Twenty a year of this one: the axle of a robot car's undriven front wheel. It turns with the wheel, in a fixed brass bush of 6 mm bore.

Use the bush's inner end as datum and measure outward. The bush runs from 0 to 15.6 mm. The wheel's boss runs from 16.0 to 34.75 mm, also with a 6 mm bore, and an M3 screw crosses it at 20.0 mm. The wheel's middle plane is at 33.5 mm. The axle goes in from inside the car, before the wheel, and must not work its way out.

The wheel carries 2.7 N, plus up to 2.7 N sideways at the floor, 35 mm below the axis. Dry indoor use.

The wheel can stop the axle on one side, so the axle needs a stop of its own only on the other. That makes it a plain headed pin: 5.95 mm in diameter, 35 mm long, with a head 9.5 mm across and 2 mm thick. It is turned from free-cutting steel 11SMnPb30, which also taps cleanly, and is zinc plated.

With 0.3 mm of play under the head, the end lies at 34.7 mm, just inside the wheel. The M3 cross hole is tapped 20.3 mm from the head, in line with the boss's screw, so the screw both drives the axle and holds the wheel on.

The cross hole is the weakest section. The moment there is 2.7 x 35 + 2.7 x 13.5 = 131 N mm. With the hole turned the worst way, about 6 mm³ of section modulus remains, so the stress is 22 MPa, well inside this steel's strength. A 0.4 mm chamfer leads the end into bush and wheel.

The model, in build123d:

```python
"""Idle axle. z = 0 is the underside of the head, and z points outward; the bush's inner end lies at z = 0.3.
FRONT_X and AXLE_X are measured from the car's middle."""

from build123d import *

DECK_W = 104
HUB_SCREW_AT = 13.5
HUB_SCREW_D = 3
FRONT_X = 71.5
LEAD_IN = 0.4
SHAFT_D = 5.95
BUSH_L = 14
END_PLAY = 0.3
AXLE_X = DECK_W / 2 - BUSH_L - END_PLAY
AXLE_L, AXLE_HEAD_D, AXLE_HEAD_L = 35, 9.5, 2
AXLE_CROSS_AT = FRONT_X - HUB_SCREW_AT - AXLE_X
ON_FLOOR = (Align.CENTER, Align.CENTER, Align.MIN)
UNDER = (Align.CENTER, Align.CENTER, Align.MAX)

with BuildPart() as p:
    Cylinder(SHAFT_D / 2, AXLE_L, align=ON_FLOOR)
    chamfer(p.edges().sort_by(Axis.Z)[-1], LEAD_IN)
    Cylinder(AXLE_HEAD_D / 2, AXLE_HEAD_L, align=UNDER)
    with Locations((0, 0, AXLE_CROSS_AT)):
        Cylinder(HUB_SCREW_D / 2, 2 * SHAFT_D, rotation=(0, 90, 0), mode=Mode.SUBTRACT)  # tapped M3

result = p.part
```
